Both the carriage and the lifting ram of a gantry loader run on racks. The same gear wheel is to drive either.

- Rack: module 2, 20 degrees, straight teeth, hardened, 24 mm wide. It lies 14 to 38 mm from the shoulder of the reducer's shaft.
- Shaft: 22 mm in diameter, 36 long from its shoulder, with a 6 mm key 28 long that stands 2.5 mm proud, and an M8 thread in its end.
- Carriage: at least 1.4 m/s at 600 rpm.
- Ram: at least 550 N from 16 N m. Peak torque is 48 N m, in both directions.
- The wheel must pass through a 60 mm hole.
- Two shifts a day, lightly oiled, in coolant mist.
- 240 a year.

Speed asks for a pitch radius of at least 22.3 mm, force for no more than 29. Twenty-five teeth give 25 mm, and 54 mm over the tips passes the hole.

At 48 N m the tooth force is 1,920 N. Tooth bending is 1,920 / (24 x 2 x 0.34) = 118 MPa, which is modest; wear against a hardened rack matters more. So the wheel is 16MnCr5, turned, broached, hobbed and case hardened, with the bore ground afterwards.

The teeth are 26 mm wide and overlap the rack by 1 mm at each side. A 36 mm hub, 13 long, carries them out to it and leaves 4 mm over the keyway. A 0.8 mm fillet joins hub and teeth. The key's flank sees 4,364 N / (22 x 2.5) = 79 MPa. At 39 mm the wheel is 3 longer than the shaft, so a washer under the end screw clamps the wheel and not the shaft's end.

The part in build123d (millimetres):

```python
"""Pinion."""

import math
from build123d import *

LEAD_IN = 0.5
PLAY = 0.1
MODULE, PRESSURE_ANGLE, BACKLASH = 2, 20, 0.1
PINION_TEETH = 25
PINION_FACE = 26
PINION_HUB = 36
PINION_HUB_L = 13
PINION_ROOT = 0.8
KEY = 6
KEYWAY_TO = 13.8
GEAR_SHAFT = 22
TOOTH = math.pi * MODULE
PINION_L = PINION_HUB_L + PINION_FACE
STAND, HANG = (Align.CENTER, Align.CENTER, Align.MIN), (Align.CENTER, Align.CENTER, Align.MAX)
OVER = Rot(180, 0, 0)


def span(x0, x1, y0, y1, r=0, mode=Mode.ADD):
    """A rectangle between its edges."""
    with Locations(((x0 + x1) / 2, (y0 + y1) / 2)):
        if r:
            RectangleRounded(x1 - x0, y1 - y0, r, mode=mode)
        else:
            Rectangle(x1 - x0, y1 - y0, mode=mode)


def rod(d, z0, z1, mode=Mode.ADD):
    with Locations((0, 0, z0)):
        Cylinder(d / 2, z1 - z0, align=STAND, mode=mode)


def lead_in(spots, d, size=LEAD_IN):
    with Locations(*spots):
        Cone(d / 2, d / 2 + size, size, align=HANG, mode=Mode.SUBTRACT)


def gear_outline(teeth):
    """An involute spur gear with a tooth on +x."""
    r, angle = MODULE * teeth / 2, math.radians(PRESSURE_ANGLE)
    base, tip, root = r * math.cos(angle), r + MODULE, r - 1.25 * MODULE

    def flank(radius, middle, side):
        roll = math.acos(min(base / radius, 1))
        half = (TOOTH / 2 - BACKLASH) / (2 * r) + math.tan(angle) - angle - math.tan(roll) + roll
        return radius * math.cos(middle + side * half), radius * math.sin(middle + side * half)

    with BuildSketch(mode=Mode.PRIVATE) as outline:
        with BuildLine():
            for k in range(teeth):
                here, following = 2 * math.pi * k / teeth, 2 * math.pi * (k + 1) / teeth
                ThreePointArc(*(flank(radius, here, -1) for radius in (base, r, tip)))
                Line(flank(tip, here, -1), flank(tip, here, 1))
                ThreePointArc(*(flank(radius, here, 1) for radius in (tip, r, base)))
                Polyline(flank(base, here, 1), flank(root, here, 1), flank(root, following, -1), flank(base, following, -1))
        make_face()
    return outline.sketch


with BuildPart() as pinion:
    rod(PINION_HUB, 0, PINION_HUB_L)
    chamfer(pinion.edges().group_by(Axis.Z)[0], LEAD_IN)
    with BuildSketch(Plane.XY.offset(PINION_HUB_L)):
        add(gear_outline(PINION_TEETH))
    extrude(amount=PINION_FACE)
    fillet(pinion.edges().filter_by(GeomType.CIRCLE).filter_by_position(Axis.Z, PINION_HUB_L - PLAY, PINION_HUB_L + PLAY).sort_by(SortBy.LENGTH)[-1], PINION_ROOT)
    rod(GEAR_SHAFT, 0, PINION_L, Mode.SUBTRACT)
    lead_in([OVER], GEAR_SHAFT)
    with BuildSketch():
        span(0, KEYWAY_TO, -KEY / 2, KEY / 2)
    extrude(amount=PINION_L, mode=Mode.SUBTRACT)

result = pinion.part
```
